Two columns in a robot cell stand on the floor: one carries a robot arm, the other a tray. Both use this same part to spread the load and take the anchors.

- Column above, centred: square tube, 250 mm for the robot and 120 mm for the tray.
- Concrete floor below, with four M16 anchors on a 440 mm square.
- Worst load: an emergency stop of the robot, 4,900 N m of tilt in any direction.
- The robot must not rock visibly at its tool, 1.8 m away.
- Dry indoor floor with metal dust.
- 200 pieces a year.

Tilting over a corner is the worst case. One anchor then pulls with 4,900 / 0.622 = 7.9 kN, about 140 mm outside the column's corner. The plate there is some 395 mm wide. At 20 mm thickness the stress is 7,900 × 140 / (395 × 20² / 6) = 42 MPa, low for S235.

Strength would allow a thinner plate, but stiffness falls with the cube: at 10 mm it would rock eight times as much. So it stays at 20 mm.

The outline is 520 mm square, which puts 40 mm of plate outside each anchor's centre, with corners rounded 30 mm. The 20 mm holes leave 2 mm round an M16 anchor for drilling errors in the concrete. There is also a 60 mm hole in the middle.

Outline and holes are laser cut in one go. The column is welded on and both are painted together.

The part in CadQuery (millimetres):

```python
"""Pedestal foot."""

import cadquery as cq


def grid(wide, high):
    return tuple((i * wide / 2, j * high / 2) for i, j in ((1, 1), (-1, 1), (-1, -1), (1, -1)))


PEDESTAL_PLATE = 20
PEDESTAL_FOOT = 520
PEDESTAL_BORE = 60
ANCHORS = grid(440, 440)

result = (
    cq.Workplane("XY")
    .box(PEDESTAL_FOOT, PEDESTAL_FOOT, PEDESTAL_PLATE, centered=(True, True, False))
    .edges("|Z")
    .fillet(30)
    .faces("<Z")
    .workplane(origin=(0, 0, 0))
    .pushPoints(ANCHORS)
    .hole(20)
    .faces("<Z")
    .workplane(origin=(0, 0, 0))
    .hole(PEDESTAL_BORE)
)
```
